Powder doses, pressed into 4 mm plugs, fall through this part into a vial. A light beam must see each one pass. Heights are from the underside of the plate that holds it.

- Plate: 8 mm reamed hole up to +5; above it a seat 9.1 mm wide (x) and 12 mm long, up to +6.5.
- Cover plate: round recess of 11.1 mm from +6.5 to +8; it clamps the part. Powder arrives by a 5.5 mm hole.
- Beam: 2 mm thick, along x, at −4, from a fork with an 8.5 mm gap.
- Vial mouth: 10 mm, at −28, in a disc whose top is at −27 and turns; keep 1.5 mm clear.
- Powder contact: 316 steel or inert plastic.
- Yearly need: 20.

The 6 mm bore is wider than the 5.5 mm hole above, so no ledge catches powder, and it leaves 2 mm all round inside the vial's mouth. The outside is 7.94 mm, to slide into the reamed hole and the fork. The wall is about 1 mm, which is easy to turn in 316.

The tube is 33 mm long and ends at −25, 2 mm above the disc. Its 11 mm flange is 3 mm thick, half in the plate and half in the cover, so clamping closes the powder's way without a screw.

Two 2.5 mm windows, 21 mm above the lower end, let the 2 mm beam through. They must face it, so the flange has flats 9 mm apart that lie in the 9.1 mm seat. The flats are milled first, and a jig holds the tube by them to drill the windows.

CAD program (OpenSCAD, mm):

```openscad
// Discharge tube, upright; z = 0 is its lower end, which lies at -25 from the underside of the plate.

$fn = 96;
eps = 0.01;

BREAK = 0.3;  // lead-in chamfer of turned edges

DISC_Z = 178;
HEAD_Z = 205;
SHOE_Z = [6.5, 21];
DISCHARGE_D = 8;
DISCHARGE_FLANGE = [11, 3];  // diameter, length
DISCHARGE_GAP = 2;
DISCHARGE_FLATS = 9;
BEAM_Z = -4;
BEAM_WINDOW = 2.5;
FLANGE_SINK = DISCHARGE_FLANGE[1] / 2;  // the flange lies half in each plate and is clamped between them, which closes the powder's way
DISCHARGE_Z = DISC_Z + DISCHARGE_GAP - HEAD_Z;
DISCHARGE_L = SHOE_Z[0] + FLANGE_SINK - DISCHARGE_Z;
DISCHARGE_BORE = 6;

// The closed half section as [radius, z], with its square outer corners chamfered.
module section() {
    tube_r = (DISCHARGE_D - 0.06) / 2;
    flange_r = DISCHARGE_FLANGE[0] / 2;
    flange_z = DISCHARGE_L - DISCHARGE_FLANGE[1];
    polygon([
        [0, 0],
        [tube_r - BREAK, 0],
        [tube_r, BREAK],
        [tube_r, flange_z],
        [flange_r - BREAK, flange_z],
        [flange_r, flange_z + BREAK],
        [flange_r, DISCHARGE_L - BREAK],
        [flange_r - BREAK, DISCHARGE_L],
        [0, DISCHARGE_L]
    ]);
}

module flats(across, length) {
    for (side = [0, 1])
        mirror([side, 0, 0])
            translate([across / 2, -across, -eps])
                cube([across / 2, 2 * across, length + 2 * eps]);
}

module tube() {
    difference() {
        rotate_extrude() section();
        flats(DISCHARGE_FLATS, DISCHARGE_L);

        // bore
        translate([0, 0, -eps])
            cylinder(d = DISCHARGE_BORE, h = DISCHARGE_L + 2 * eps);

        // windows for the beam
        translate([0, 0, BEAM_Z - DISCHARGE_Z])
            rotate([0, 90, 0])
                cylinder(d = BEAM_WINDOW, h = DISCHARGE_D, center = true);
    }
}

tube();
```
